This piece joins a robot's helmet and stereo camera to the drive that nods its head. The nodding axis is y; x is forward, z up, all from the axis at the head's middle.

- Drive output: face at y 28, looking to +y. Spigot 10, four M3 on 18 from 45°, 2 mm dowel 9 below the axis.
- The drive and its seat stay still and fill a 22 mm radius round the axis, from y −38 to 27.
- Helmet: sits on top at z 37, with M3 screws from above at x −8 and 26, y ±14.
- Camera: hangs with its top at z 32; M3 threads at x 62, y ±14. Nothing may stand above z 37.
- Torque 6 N m, travel 60° either way.
- Make 50 a year, for dry rooms.

The output is on one side only, so the yoke is an L: a leg that stands on the output and a deck over the drive. It is milled from a block of 7075-T6, with a 6 mm radius in the corner for the end mill.

The deck is 5 thick, from z 32 to 37, and passes 10 mm above the fixed drive through the whole nod. It is 94 long, 43 wide at the camera and 55 at the leg, and reaches forward to x 72 over the camera's screws. These go down from above with their heads sunk 3.3 mm. The helmet's four threads are tapped through the deck.

The leg is also 5 thick, and 32 wide round the output. With the screw seats taken out, 20 mm of full width remain. Even if all 6 N m bent it there, the stress would be 6,000/(20 × 5²/6) = 72 MPa, so a second leg on the far side isn't needed.

The model, in CadQuery:

```python
"""Head yoke. Drawn as a bracket; its deck reaches forward to the camera.

It is drawn upside down, from the outer corner of the L: the origin is the brief's x 0, y 33, z 37, and X, Y and Z here are the brief's -y, -x and -z.
"""

import math
import cadquery as cq

LEAD = 0.5  # lead-in chamfer
SINK = 0.3  # a cap head lies this far under its face
M3, M3_CLEARANCE, M3_HEAD = 3, 3.4, 6
BEND = 6  # inside radius of the corners, for the end mill

thick = 5  # of both legs
span = (-22, 22)
reach, radius = 37, 16  # the flange's centre and round end
shoulder = 8  # radius where the flange leaves the corner
spigot, dowel, circle = 10, 2, 18
deck_x, deck_y = (12, 55), (-72, 22)
deck_screws = [(19, 8), (47, 8), (19, -26), (47, -26)]
camera_screws = [(19, -62), (47, -62)]

# Two legs at right angles
corner = thick + BEND
foot, top = 33, reach + 2 * radius
body = (
    cq.Workplane("XZ")
    .moveTo(foot, 0)
    .lineTo(foot, thick)
    .lineTo(corner, thick)
    .tangentArcPoint((thick, corner), relative=False)
    .lineTo(thick, top)
    .lineTo(0, top)
    .lineTo(0, corner)
    .tangentArcPoint((corner, 0), relative=False)
    .close()
    .extrude(span[1], both=True)
)

# A leg's round end, blended into the corner
y = span[1] - shoulder
way = math.atan2(y, reach - corner) - math.asin((radius - shoulder) / math.hypot(reach - corner, y))
side = (math.sin(way), -math.cos(way))
a = (corner + shoulder * side[0], -y + shoulder * side[1])
b = (reach + radius * side[0], radius * side[1])
outer_face = cq.Plane(origin=(0, 0, 0), xDir=(0, 0, 1), normal=(-1, 0, 0))
leg_outline = (
    cq.Workplane(outer_face)
    .moveTo(0, span[0])
    .lineTo(corner, span[0])
    .tangentArcPoint(a, relative=False)
    .lineTo(*b)
    .threePointArc((reach + radius, 0), (b[0], -b[1]))
    .lineTo(a[0], -a[1])
    .tangentArcPoint((corner, span[1]), relative=False)
    .lineTo(0, span[1])
    .close()
    .extrude(-foot)
)
body = body.intersect(leg_outline)

deck = (
    cq.Workplane("XY")
    .center(sum(deck_x) / 2, sum(deck_y) / 2)
    .rect(deck_x[1] - deck_x[0], deck_y[1] - deck_y[0])
    .extrude(thick)
    .edges("|Z")
    .fillet(5)
)
body = body.union(deck)

# The face that a unit's output is bolted to: pilot, dowel and sunk screws
flange_inner = cq.Workplane(cq.Plane(origin=(thick, 0, reach), xDir=(0, 0, 1), normal=(1, 0, 0)))
flange_outer = cq.Workplane(cq.Plane(origin=(0, 0, reach), xDir=(0, 0, 1), normal=(-1, 0, 0)))
body = (
    body.copyWorkplane(flange_inner)
    .pushPoints([(0, 0)])
    .cskHole(spigot, spigot + 2 * LEAD, 90, depth=thick)
    .copyWorkplane(flange_inner)
    .pushPoints([(circle / 2, 0)])
    .hole(dowel, thick)
    .copyWorkplane(flange_outer)
    .polarArray(circle / 2, 45, 360, 4)
    .cboreHole(M3_CLEARANCE, M3_HEAD, M3 + SINK, thick)
)

# Threads for the head, and sunk screws for the camera
deck_top = cq.Workplane("XY", origin=(0, 0, thick))
deck_under = cq.Workplane(cq.Plane(origin=(0, 0, 0), xDir=(1, 0, 0), normal=(0, 0, -1)))
result = (
    body.copyWorkplane(deck_top)
    .pushPoints(deck_screws)
    .hole(M3, thick)
    .copyWorkplane(deck_under)
    .pushPoints([(x, -y) for x, y in camera_screws])
    .cboreHole(M3_CLEARANCE, M3_HEAD, M3 + SINK, thick)
)
```
